Five left-hand brackets a year must tie a robot's track to the 7 mm shaft that tilts it. The shaft lies along the track, 7 mm outside its side face and 36.5 mm above its centre line, and turns in an arm whose two bush flanges stand 50.55 mm apart, starting 33.9 mm behind the track's front thread; the bracket fills that gap and turns with the shaft, passing on up to 4.5 N·m and 150 N across it. The track offers M5 threads on its centre line at 0 and 136 mm, and, 24.5 mm above the line, M4 threads at 42.4 and 74.4 mm and 3 mm dowels at 49.9 and 66.9 mm. It works in dirty water, close to the pipe's wall.

Torque is the first question, because a 7 mm shaft in a smooth bore would slip. Two 2.5 mm spring pins cross barrel and shaft; at 4.5 N·m each of their shear faces carries 4.5 / (2 × 0.007) = 320 N. The barrel is 12 mm across and 50.45 mm long, which leaves 0.05 mm of float at each flange.

The bracket is milled from 6061-T6. From the barrel it slopes down to a foot 4.6 mm thick at its lower edge, so it stays flat towards the pipe's wall, and it spreads along the track to both M5 threads. A shallow pocket takes weight out and leaves a 3 mm floor.

The dowels sit close under the barrel and keep the shaft parallel to the track. The M4 heads bear on 5 mm of metal. The M5 heads are sunk until only 2.5 mm remains, which keeps them low but gives a short grip, so these screws need threadlocker.

The part in FreeCAD (millimetres):

```python
"""Left outer mount.

X = 0 is the track's middle, 28 mm inside its side face, and the finished part lies outward along -X.
Y runs rearward, with the front M5 thread at y = 20.6; Z runs up from the track's centre line.
"""

import math
import FreeCAD as App
import Part
from FreeCAD import Vector

OUTER_PIVOT = (35, 36.5)
CLEAR = {2.5: 2.9, 3: 3.4, 4: 4.5, 5: 5.5}
COUNTERBORE = {2.5: 5, 3: 6, 4: 7.5, 5: 9}
LEAD_IN = 0.3
SLIP = 0.02
DOWEL_D = 3
FLANGE_T = 0.5
FLOAT = 0.05
SEAT = FLANGE_T + FLOAT
BACK_Y = 210
BEAM_Y = 54
PIVOT_D = 7
PIVOT_PINS = (70, 88)
CROSS_PIN = (2.5, 12)
BARREL_R, BARREL_Y = 6, (BEAM_Y + SEAT, 105)
MOUNT_SCREWS, MOUNT_END_R, MOUNT_FOOT, MOUNT_SEATS = (20.6, 156.6), 7, 32.4, (30.5, 33)
EAR_SCREWS, EAR_SCREW_Z = (63, 95), 24.5
EAR_DOWELS, EAR_DOWEL_L = (70.5, 87.5), 8  # they set the shaft parallel to the track
MOUNT_POCKET, MOUNT_POCKET_X = ((32.6, -0.4, 2.6), (143.6, -0.4, 2.6), (103, 11.5, 3), (62, 11.5, 3), (44, 19, -13)), 31
PLATE_X = (14, 28)
EAR_TOP = 28.4
REAR = Vector(0, 1, 0)
DOWN = Vector(0, 0, -1)
OUT = Vector(1, 0, 0)
IN = Vector(-1, 0, 0)


def polar(radius, angle, centre=(0, 0)):
    return Vector(centre[0] + radius * math.cos(math.radians(angle)), centre[1] + radius * math.sin(math.radians(angle)), 0)


def heading(a, b):
    return math.degrees(math.atan2(b[1] - a[1], b[0] - a[0]))


def wrap(*circles):
    """The outline drawn taut round circles (x, y, r), anticlockwise; r = 0 is a corner, r < 0 a hollow."""
    targets = circles[1:] + circles[:1]
    normals = [heading(a, b) - 90 + math.degrees(math.asin((a[2] - b[2]) / math.dist(a[:2], b[:2])))
               for a, b in zip(circles, targets)]
    edges = []
    for a, b, normal, following in zip(circles, targets, normals, normals[1:] + normals[:1]):
        end = polar(b[2], normal, b)
        edges.append(Part.LineSegment(polar(a[2], normal, a), end).toShape())
        if b[2] != 0:
            turn = (following - normal) % 360 if b[2] > 0 else -((normal - following) % 360)
            edges.append(Part.Arc(end, polar(b[2], normal + turn / 2, b), polar(b[2], following, b)).toShape())
    return Part.Face(Part.Wire(edges))


def along_x(sketch, x0, x1):
    """Extrudes a sketch in (y, z)."""
    sketch.Placement = App.Placement(Vector(x0, 0, 0), App.Rotation(Vector(1, 1, 1), 120))
    return sketch.extrude(OUT * (x1 - x0))


def along_y(sketch, y0, y1):
    """Extrudes a sketch in (x, z)."""
    sketch.Placement = App.Placement(Vector(0, y0, 0), App.Rotation(Vector(1, 0, 0), 90))
    return sketch.extrude(REAR * (y1 - y0))


def spun(*profile):
    """The solid that a profile of (diameter, z) sweeps about Z."""
    points = [Vector(d / 2, 0, z) for d, z in profile]
    face = Part.Face(Part.makePolygon(points + points[:1]))
    return face.revolve(Vector(0, 0, 0), Vector(0, 0, 1), 360)


def holes(places, way, *steps, lead=0, point=False):
    """Holes that go in along a way: steps of (diameter, depth), with a lead-in and a drill's point if asked."""
    profile, top = [(0, 0), (steps[0][0] + 2 * lead, 0)], lead
    for d, depth in steps:
        profile += [(d, top), (d, depth)]
        top = depth
    profile.append((0, top + point * 0.3 * steps[-1][0]))
    tool = spun(*dict.fromkeys(profile))
    turn = App.Rotation(Vector(0, 0, 1), way)
    return [tool.transformed(App.Placement(Vector(*place), turn).toMatrix()) for place in places]


def reamed(places, way, d, depth):
    return holes(places, way, (d, depth), (round(d, 1) - 0.2, depth + 0.6), lead=LEAD_IN, point=True)


def at_x(x, points):
    return [(x, y, z) for y, z in points]


def at_y(y, points):
    return [(x, y, z) for x, z in points]


def ear_dowel_holes(x, way, d):
    return reamed([(x, y, EAR_SCREW_Z) for y in EAR_DOWELS], way, d, EAR_DOWEL_L / 2 + 0.5)


side = -1

inner, (front, back), top = PLATE_X[1], BARREL_Y, OUTER_PIVOT[1] + BARREL_R + 1
ends, ears = [(y, 0) for y in MOUNT_SCREWS], [(y, EAR_SCREW_Z) for y in EAR_SCREWS]
outside = OUTER_PIVOT[0] + BARREL_R + 1

mount = along_x(wrap((*ends[0], MOUNT_END_R), (*ends[1], MOUNT_END_R), (back + 4, 21.2, -4), (back, top, 0), (front, top, 0), (front - 16, 24.5, -16)), inner, outside)
mount = mount.common(along_y(wrap((inner, -MOUNT_END_R - 1, 0), (MOUNT_FOOT, -MOUNT_END_R - 1, 0), (*OUTER_PIVOT, BARREL_R), (inner, EAR_TOP, 0)), 0, BACK_Y))
mount = mount.cut(along_x(wrap(*MOUNT_POCKET), MOUNT_POCKET_X, outside))
for places, m, seat in ((ends, 5, MOUNT_SEATS[0]), (ears, 4, MOUNT_SEATS[1])):
    mount = mount.cut(holes(at_x(outside, places), IN, (COUNTERBORE[m], outside - seat), (CLEAR[m], outside - inner)))
mount = mount.cut(ear_dowel_holes(inner, OUT, DOWEL_D + SLIP))
mount = mount.cut(holes(at_y(front, [OUTER_PIVOT]), REAR, (PIVOT_D, back - front), lead=LEAD_IN))
mount = mount.cut(holes([(OUTER_PIVOT[0], y, top) for y in PIVOT_PINS], DOWN, (CROSS_PIN[0], CROSS_PIN[1] + 2), point=True))  # cross pins
mount = mount.removeSplitter()
if side < 0:
    mount = mount.mirror(Vector(0, 0, 0), Vector(1, 0, 0))

result = mount
Part.show(result)
```
